We need a closed cover for the outer end of a wheel bearing housing. Datum is the housing's outer face, which is flat over a 145 mm circle about the bore, with six M8 threads 16 mm deep on a 122 mm circle. The bore is 100 mm. In it the bearing's outer ring, 100 mm outside and 84 mm inside, lies 5 mm below the face and must keep 0.3 mm of end play. The shaft's end turns 2 mm below the face. Fresh grease has to come in from this side, through an M6 nipple, and leaves past a seal on the other. A skewing wheel can push outward with 5 kN. Scale dust settles everywhere. 96 a year.

The cover shuts out dust, stops the outer ring and feeds grease, so one turned piece does all three.

A spigot 99.94 mm in diameter centres it in the bore and reaches 4.7 mm in, which leaves the 0.3 mm of play. Only a rim presses on the ring: inside 90 mm the cover is hollowed to 3 mm above the housing's face. That clears the shaft's end by 5 mm and gives the grease a chamber.

The flange matches the housing's 145 mm and is 12 mm thick. In the middle 9 mm remains for the nipple's thread. There the grease enters centrally and spreads over the whole bearing.

Six 9 mm holes take M8 bolts; 5 kN shared by six is 0.8 kN each. C45 bar is turned, drilled and tapped, and painted on the outside only: a coat on the spigot would take up more than its 0.06 mm of play in the bore.

The part in CadQuery (millimetres):

```python
"""Axle cover. z runs outward along the axle from the wheel's middle; the housing's outer face lies at z = 130."""

import cadquery as cq

CLEAR = {6: 6.6, 8: 9, 10: 11, 12: 13.5, 16: 17.5, 20: 22, 24: 26, 30: 32}  # ISO 273, medium, but for M30
LEAD = 1
SLIP = 0.06
FLOAT = 0.3  # end play of outer rings
GREASE_NIPPLE_D = 6  # thread, major diameter
WHEEL_BEARING_D, WHEEL_BEARING_W, WHEEL_BEARING_X = 100, 25, 100  # 22211
AXLE_BOX_X = 80
AXLE_BOX_D = 145
AXLE_COVER_T = 12
AXLE_BOLTS_PCD, AXLE_BOLTS_COUNT, AXLE_BOLTS_THREAD = 122, 6, 8
CORNER_FOOT_W = 50

BEARING_END = WHEEL_BEARING_X + WHEEL_BEARING_W
BOX_FACE = AXLE_BOX_X + CORNER_FOOT_W
SPIGOT_END = BEARING_END + FLOAT

flange = (
    cq.Workplane("XY", origin=(0, 0, BOX_FACE))
    .circle(AXLE_BOX_D / 2)
    .extrude(AXLE_COVER_T)
    .faces(">Z").edges().chamfer(2)
    .faces("<Z").edges().chamfer(LEAD)
)

spigot = (
    cq.Workplane("XY", origin=(0, 0, SPIGOT_END))
    .circle((WHEEL_BEARING_D - SLIP) / 2)
    .extrude(BOX_FACE - SPIGOT_END)
    .faces("<Z").edges().chamfer(LEAD)
)

recess = (
    cq.Workplane("XY", origin=(0, 0, SPIGOT_END))
    .circle((WHEEL_BEARING_D - 10) / 2)
    .extrude(BEARING_END + 8 - SPIGOT_END)
)

cover = (
    flange.union(spigot)
    .cut(recess)
    .faces("<Z").edges(cq.selectors.RadiusNthSelector(0)).chamfer(0.5)
)

# Bolt holes through the flange, and the grease nipple's in the middle
cover = (
    cover.copyWorkplane(cq.Workplane("XY", origin=(0, 0, BOX_FACE + AXLE_COVER_T)))
    .polarArray(AXLE_BOLTS_PCD / 2, 180 / AXLE_BOLTS_COUNT, 360, AXLE_BOLTS_COUNT)
    .hole(CLEAR[AXLE_BOLTS_THREAD])
    .pushPoints([(0, 0)])
    .hole(GREASE_NIPPLE_D)
)

result = cover
```
